Design the cover for a wheel's chain drive on a driverless tug. Fingers must stay out, and the chain must be adjustable with the cover and wheel on.

Measure from the wheel axis, on the outer face of the mounting plate: x toward the motor, y up, z outward.

- The chain runs round a 44 mm radius at the axis and a 24 mm radius at x 108, y 40. It reaches z 32. The wheel is 150 mm in diameter; its inner face is at z 39, and its 45 mm boss passes through to the sprocket.
- Four gearbox screws sit on a 70 mm circle about x 109.3, y 40, and slide 4 mm along x.
- The plate has M4 threads at x -23 and 97, y 86, and reaches from x -72 to 148 and down to y -28.5.
- The vehicle's floor plate has its top at y -40. It is open from x -80 to 80, beyond z 15. The whole drive moves 10 mm up and down against it.

Eighty a year.

There are only 7 mm between chain and wheel, so the cover has to be thin: 1.5 mm DC01, laser cut, folded, welded and zinc plated. Its face stands 36.5 mm out, which leaves about 3 mm to the chain inside and 2.5 mm to the wheel.

The roof is 74 mm above the axis, over the gearbox screws, and carries a flange for the two M4 screws. The ends are folded in from the face. A 51 mm hole leaves 3 mm round the boss. Four 6 mm wide slots follow the gearbox screws, so a key reaches them at any chain setting.

Underneath, the cover does two things. Within the floor's opening it drops to 48.5 mm below the axis and turns in 18 mm as a trough under the chain. Past x 75 it stops at 28.5 mm below, which at normal height leaves 11.5 mm over the floor plate: enough for the 10 mm drop, but also for a finger. When the drive rides up the gap opens further, to 21.5 mm at most.

Left open, that edge would not keep fingers out: the chain runs 19 mm from it, and ISO 13857 asks for 100 mm behind a slot of 10 to 12 mm. So a 1.5 mm floor, 69.5 x 34 mm, closes the cover there, from x 75 to the motor end and to 1 mm short of the plate. It is welded from inside, flush with the lower edge, and so still clears the floor plate by 1.5 mm at full drop. One corner is clipped to clear the bend. The gap that stays behind the trough can still be reached round its ends and, from inside the vehicle, under the plate, where the chain is 21 mm from the plate's face. So the vehicle's side cover and all its other covers must also be on whenever the drive has power.

CAD program (FreeCAD, mm):

```python
"""Chain guard. Its flange lies on z = 0 and its roof's underside on y = 0; its lip closes the floor's window under the chain.
The origin lies 37 toward the motor from the wheel axis, and 74 above it."""

import math
import FreeCAD as App
import Part
from FreeCAD import Vector

SKIN = 1.5
HUB_BOSS = 45
PITCH = 9.525
LINKS = 44
TEETH = 26
PINION_TEETH = 13
MOTOR_RISE = 40
GEARBOX_PCD = 70
SLACK, SLACK_IN = 4, 0.5  # the motor's slots, and how much of them lies toward the axle; they take up 1.5% of wear
GUARD_L, GUARD_MID, GUARD_ROOF, GUARD_FLOOR, GUARD_OUT, GUARD_LIP, GUARD_SCREWS = 218, 37, 74, 47, 36.5, 18, 120
GUARD_STEP, GUARD_SILL = 75, 28.5  # from the axle; the sill leaves 11.5 over the floor plate, enough for the drop, but for a finger too, so the guard has a floor there
WHEEL_R, PINION_R = (PITCH / 2 / math.sin(math.pi / n) for n in (TEETH, PINION_TEETH))
CENTRES = 110.0
for _ in range(8):  # the distance at which the chain closes
    LEAN = math.asin((WHEEL_R - PINION_R) / CENTRES)
    CENTRES = (LINKS - TEETH * (0.5 + LEAN / math.pi) - PINION_TEETH * (0.5 - LEAN / math.pi)) * PITCH / 2 / math.cos(LEAN)
CHAIN_TILT = math.degrees(math.asin(MOTOR_RISE / CENTRES))
MOTOR_Y = CENTRES * math.cos(math.radians(CHAIN_TILT))
SLOTS_AT = (MOTOR_Y + SLACK / 2 - SLACK_IN, MOTOR_RISE)

YZ = App.Rotation(Vector(1, 1, 1), 120)
XZ = App.Rotation(Vector(1, 0, 0), 90)


def ring(d, count=4, start=45):
    """Points on a bolt circle."""
    return [(d / 2 * math.cos(a := math.radians(start + k * 360 / count)), d / 2 * math.sin(a)) for k in range(count)]


def rounded(points, radii):
    """Edges of an open line through the points, with an arc at each inner one."""
    edges, last = [], points[0]
    for before, p, after, r in zip(points, points[1:], points[2:], radii):
        a, b = (p - before).normalize(), (after - p).normalize()
        turn = a.getAngle(b) / 2
        start, end = p - a * (r * math.tan(turn)), p + b * (r * math.tan(turn))
        middle = p + (b - a).normalize() * (r / math.cos(turn) - r)
        edges += [Part.LineSegment(last, start).toShape(), Part.Arc(start, middle, end).toShape()]
        last = end
    return edges + [Part.LineSegment(last, points[-1]).toShape()]


def folded(points, t, r=None):
    """Section of a bent sheet: the points run along one face, the metal lies to their left, r is the inside radius."""
    r, near = r or t, [Vector(x, y, 0) for x, y in points]
    ways = [(b - a).normalize() for a, b in zip(near, near[1:])]
    lefts = [Vector(-w.y, w.x, 0) for w in ways]
    far = [near[0] + lefts[0] * t]
    far += [p + (a + b) * (t / (1 + a.dot(b))) for p, a, b in zip(near[1:], lefts, lefts[1:])]
    far.append(near[-1] + lefts[-1] * t)
    to_left = [a.cross(b).z > 0 for a, b in zip(ways, ways[1:])]
    edges = rounded(near, [r + t if left else r for left in to_left])
    edges += rounded(far, [r if left else r + t for left in to_left])
    edges += [Part.LineSegment(p, q).toShape() for p, q in ((near[0], far[0]), (near[-1], far[-1]))]
    return Part.Face(Part.Wire(Part.sortEdges(edges)[0]))


def slot(x, y, length, width, height):
    """Tool for a slot along x, length between its centres."""
    r, h = width / 2, length / 2
    a, b, c, d = Vector(x - h, y - r, 0), Vector(x + h, y - r, 0), Vector(x + h, y + r, 0), Vector(x - h, y + r, 0)
    wire = Part.Wire([
        Part.LineSegment(a, b).toShape(),
        Part.Arc(b, Vector(x + h + r, y, 0), c).toShape(),
        Part.LineSegment(c, d).toShape(),
        Part.Arc(d, Vector(x - h - r, y, 0), a).toShape(),
    ])
    return Part.Face(wire).extrude(Vector(0, 0, height))


side, low, sill = GUARD_OUT - SKIN, -GUARD_ROOF - GUARD_FLOOR, -GUARD_ROOF - GUARD_SILL
half, step, short = GUARD_L / 2 - SKIN, GUARD_STEP - GUARD_MID - SKIN, 1.5 * SKIN

section = folded([(low, side - GUARD_LIP), (low, side), (0, side), (0, 0), (20, 0)], SKIN)
section.Placement = App.Placement(Vector(-(half - short), 0, 0), YZ)
guard = section.extrude(Vector(2 * (half - short), 0, 0))

tools = [Part.makeCylinder(HUB_BOSS / 2 + 3, GUARD_OUT, Vector(-GUARD_MID, -GUARD_ROOF, 0))]
for x, y in ring(GEARBOX_PCD):  # a key reaches the gearbox's screws, and slides it, with guard and wheel on
    tools.append(slot(-GUARD_MID + SLOTS_AT[0] + x, -GUARD_ROOF + SLOTS_AT[1] + y, SLACK, 6, GUARD_OUT))
window = Part.makeBox(GUARD_L, GUARD_L, GUARD_OUT, Vector(step - short, sill - GUARD_L, 0))  # clears the floor plate
tools.append(window.makeFillet(1, [e for e in window.Edges if e.BoundBox.ZLength > 1]))
guard = guard.cut(tools)

pieces = []
for s in (-1, 1):  # the two ends, folded in
    section = folded([(s * (half - 2 * short), side), (s * half, side), (s * half, 0.5)][::s], SKIN)
    section.Placement = App.Placement(Vector(0, -short, 0), XZ)
    pieces.append(section.extrude(Vector(0, sill + short, 0)))
for s, end, top in ((-1, -half, sill), (1, step, sill - short)):  # and those of the trough in the window
    section = folded([(end - 2 * s * short, side), (end, side), (end, side - GUARD_LIP)][::s], SKIN)
    section.Placement = App.Placement(Vector(0, top, 0), XZ)
    pieces.append(section.extrude(Vector(0, -(top - low - short), 0)))
# the floor past the trough, welded in against fingers; its clipped corner clears the bend
outline = [(step + SKIN, 1), (half, 1), (half, side - 2 * SKIN), (half - 2 * SKIN, side), (step + SKIN, side), (step + SKIN, 1)]
floor = Part.Face(Part.makePolygon([Vector(x, sill + SKIN, z) for x, z in outline]))
pieces.append(floor.extrude(Vector(0, -SKIN, 0)))
guard = guard.multiFuse(pieces).removeSplitter()

guard = guard.cut([Part.makeCylinder(4.5 / 2, SKIN, Vector(s * GUARD_SCREWS / 2, 12, 0)) for s in (-1, 1)])

result = guard
Part.show(result)
```
